Each crank of a walking toy is a stack of discs on the motor shaft, and one disc has to keep the outer part of the stack from rubbing on the body. Measured outward from the toy's middle, the shaft and the hub on it end at 18.4 mm, and the side plate's outer face is at 19 mm with a round opening of 22 mm about the shaft. The next disc out is 24.5 mm across and centred 7 mm off the shaft, so it sweeps over the plate. Two 2.3 mm screws pass through the stack, one on the shaft axis and one 7 mm from it. A key of 4 x 2.5 mm also passes, centred 3.5 mm toward the second screw and 5.6 mm to the side; it carries up to 40 N mm. 40,000 a year, for indoor use.

Thickness is the size that matters. The next disc must clear the side plate, whose face stands 0.6 mm beyond the shaft's end. Plywood of 1.5 mm leaves a gap of 0.9 mm and adds little to the width of the crank.

The disc is 21 mm across and partly inside the 22 mm opening, so it turns with 0.5 mm of play all round.

Two holes of 2.5 mm let the screws through without cutting a thread, so that they pull the stack together. The outer hole has 2.25 mm of wood to the rim.

The key's slot is 3.9 x 2.4 mm, 0.1 mm under the key each way. The disc thus stays in line with its neighbours, and the key carries the torque past it. The outline and all three openings are laser-cut in one setting.

CAD program (CadQuery, mm):

```python
"""Hip spacer."""

import cadquery as cq

T = 2.5
THIN = 1.5  # plywood of hip spacers and hip flanges
GRIP = 0.1  # a slot is this much smaller than its tab
PEG = 4  # keys, and tabs of ribs and tail
CLEAR = 2.5  # hole that a screw passes
THROW = 7  # from the shaft's axis to the outer screw
DISC_D = 21  # hubs, spacers and eccentrics
CRANK_KEY = (THROW / 2, 5.6)  # a key pins hubs, spacer, flange and eccentric together, beside the two screws

diameter = DISC_D
thickness = THIN

result = (
    cq.Workplane("XY")
    .circle(diameter / 2)
    .pushPoints([(0, 0), (THROW, 0)])
    .circle(CLEAR / 2)
    .pushPoints([CRANK_KEY])
    .rect(PEG - GRIP, T - GRIP)
    .extrude(thickness / 2, both=True)
)
```
